- Houses the release of an underwater spring launcher, behind its breech.
- Datum: the stem's axis at the breech's rear face; x away from the motor, z rearward, in mm.
- Stem: 8 across, slides in from the front; its end stands at z 7.3 when cocked, and reaches 8.8 at most during cocking.
- Breech: M3 threads on radius 21.5 at 3°, 93° and 273°; a relief 4.5 across and 3.5 deep for the tip of the motor's shaft.
- Gear motor at x −13: gearbox 25 across and 8 long, with a flat 11.5 from its axis; shaft 4 across, 9.5 long, pointing forward. A cover behind holds it in.
- Cam on that shaft, against the breech: 3 thick, sweeps radius 9.8; its lug, 4 wide, reaches 12.5 and must stop hard at 45° and 135°. Stall 0.3 N m.
- Sear, 3 thick: turns 9° on a 3 × 16 pin at (15, −5.5), 6 of it in the breech; tail at x −25, to be pressed down by screwdriver. Spring 3 across, from (−8, −9) down 10.
- Two a year, used submerged.

Motor, cam, sear and spring need pockets of odd outline on two faces. Sintered PA12 gives them in one build, and it doesn't rust.

The body is 54 mm across and 17 mm long, in three layers. The front pocket is 3.5 mm deep, so cam and sear move freely between ring and breech. A 5.5 mm web follows, then an 8 mm pocket that takes the gearbox flush. Its flat keeps the motor from turning.

The front pocket's outline is the mechanism's sweep. Two walls stop the cam's lug; at stall they take 0.3 / 0.0114 = 26 N on about 6.6 mm², or 4 MPa. The pocket runs out through the rim at the sear's tail, where a screwdriver gets in.

Printed holes are too rough for a pivot, so the pin's hole is drilled to 2.95 mm for a press fit. The stem has 0.4 mm all round, and at its furthest ends 0.2 mm short of the gearbox. Beside the motor the wall is only 1.35 mm thick, so the rim stays plain there. A slot 1.5 mm deep along it would break into the motor's pocket in a gap about 4 mm wide, with edges too thin to sinter, and nothing needs one.

The part in CadQuery (millimetres):

```python
"""Latch ring. Origin and z are the brief's; the brief's x axis lies at -22.6 degrees here, and LATCH_FRAME turns its places into this frame."""

from math import atan, cos, degrees, hypot, radians, sin, sqrt, tan
import cadquery as cq

CLEAR = {2: 2.4, 2.2: 2.5, 2.5: 2.9, 2.9: 3.2, 3: 3.4, 4: 4.5, 5: 5.5}
EDGE = 0.5  # lead-in chamfer
STEM_D = 8
LATCH_AT = (-12, 5)
LATCH_D = 54
LATCH_L = 17
LATCH_SCREW_R = 21.5
LATCH_SCREW_ANGLES = (70, 250, 340)
CAM_R = 7
CAM_THROW = 2.8
CAM_TURN = 90
CAM_T = 3
LATCH_WEB = 9
LUG_R, LUG_W, LUG_ANGLE = 12.5, 4, 45
SEAR_PIVOT = (15, -5.5)
SEAR_BOSS = 9
SEAR_PIN = (3, 16)
SEAR_EDGE = -2.7
SEAR_BACK = -10
SEAR_TURN = 9
SEAR_SPRING_AT = (-8, -9)
SEAR_SPRING_D = 3
SEAR_SPRING_L = 10
GEAR_D = 25
GEAR_FLAT = 11.5
GEAR_SHAFT = 4


def polar(r, angle):
    return r * cos(radians(angle)), r * sin(radians(angle))


LATCH_POINTS = [polar(LATCH_SCREW_R, angle) for angle in LATCH_SCREW_ANGLES]
LATCH_FRAME, CAM_AT = degrees(atan(LATCH_AT[1] / LATCH_AT[0])), (-hypot(*LATCH_AT), 0)
SEAR_PIN_IN = 6
LATCH_POCKET = CAM_T + 0.5


def in_latch_frame(body):
    return body.rotate((0, 0, 0), (0, 0, 1), LATCH_FRAME)


def gearbox_room(play=0.0):
    """The gearbox's round body with its flat towards -y."""
    r, flat = GEAR_D / 2 + play, GEAR_FLAT + play
    half = sqrt(r**2 - flat**2)
    return (
        cq.Workplane("XY", origin=(*LATCH_AT, LATCH_WEB))
        .moveTo(-half, -flat)
        .threePointArc((0, r), (half, -flat))
        .close()
        .extrude(LATCH_L)
    )


def latch_pocket():
    """The room in which cam, sear and spring move."""
    # the cam's lug stops at both ends of this
    sweep = (
        cq.Workplane("XY")
        .polyline([(0, 0), polar(2 * LUG_R, LUG_ANGLE), polar(2 * LUG_R, LUG_ANGLE + CAM_TURN)])
        .close()
        .extrude(LATCH_POCKET)
    )
    for angle in (LUG_ANGLE, LUG_ANGLE + CAM_TURN):
        lug = cq.Workplane("XY").center(LUG_R, 0).rect(2 * LUG_R, LUG_W + 0.04).extrude(LATCH_POCKET)
        sweep = sweep.union(lug.rotate((0, 0, 0), (0, 0, 1), angle))
    sweep = sweep.intersect(cq.Workplane("XY").circle(LUG_R + 0.6).extrude(LATCH_POCKET))
    sweep = sweep.union(cq.Workplane("XY").circle(CAM_R + CAM_THROW + 0.5).extrude(LATCH_POCKET))

    back, reach = SEAR_BACK - 0.5, SEAR_PIVOT[0] + LATCH_D / 2  # open at the rim, where a screwdriver can press the sear's tail down to unload
    sear = (
        cq.Workplane("XY")
        .polyline([
            (SEAR_PIVOT[0], back),
            (SEAR_PIVOT[0], SEAR_EDGE + 1),
            (-LATCH_D / 2, SEAR_EDGE + 1),
            (-LATCH_D / 2, back - reach * tan(radians(SEAR_TURN))),
        ])
        .close()
        .extrude(LATCH_POCKET)
    )
    boss = cq.Workplane("XY").center(*SEAR_PIVOT).circle(SEAR_BOSS / 2 + 0.5).extrude(LATCH_POCKET)
    spring = (
        cq.Workplane("XY")
        .center(SEAR_SPRING_AT[0], SEAR_SPRING_AT[1] - SEAR_SPRING_L / 2)
        .rect(SEAR_SPRING_D + 0.6, SEAR_SPRING_L)
        .extrude(LATCH_POCKET)
    )
    return sweep.translate((*CAM_AT, 0)).union(sear).union(boss).union(spring)


def sear_pin_hole():
    """The blind hole for the sear's pin, with its drill point."""
    r, depth = (SEAR_PIN[0] - 0.05) / 2, SEAR_PIN[1] - SEAR_PIN_IN - LATCH_POCKET
    return (
        cq.Workplane("XZ", origin=(*SEAR_PIVOT, LATCH_POCKET))
        .polyline([(0, 0), (r, 0), (r, depth), (0, depth + r / tan(radians(59)))])
        .close()
        .revolve(360, (0, 0, 0), (0, 1, 0))
    )


def make_latch_ring():
    ring = (
        cq.Workplane("XY")
        .circle(LATCH_D / 2)
        .extrude(LATCH_L)
        .edges("%CIRCLE")
        .chamfer(EDGE)
        .cut(in_latch_frame(latch_pocket()))
        .cut(gearbox_room(0.15))
    )
    ring = (
        ring.faces(">Z")
        .workplane(origin=(0, 0, LATCH_L))
        .pushPoints([LATCH_AT])
        .hole(GEAR_SHAFT + 0.6)
        .pushPoints([(0, 0)])
        .hole(STEM_D + 0.8)
        .pushPoints(LATCH_POINTS)
        .hole(CLEAR[3])
    )
    return ring.cut(in_latch_frame(sear_pin_hole()))


result = make_latch_ring()
```
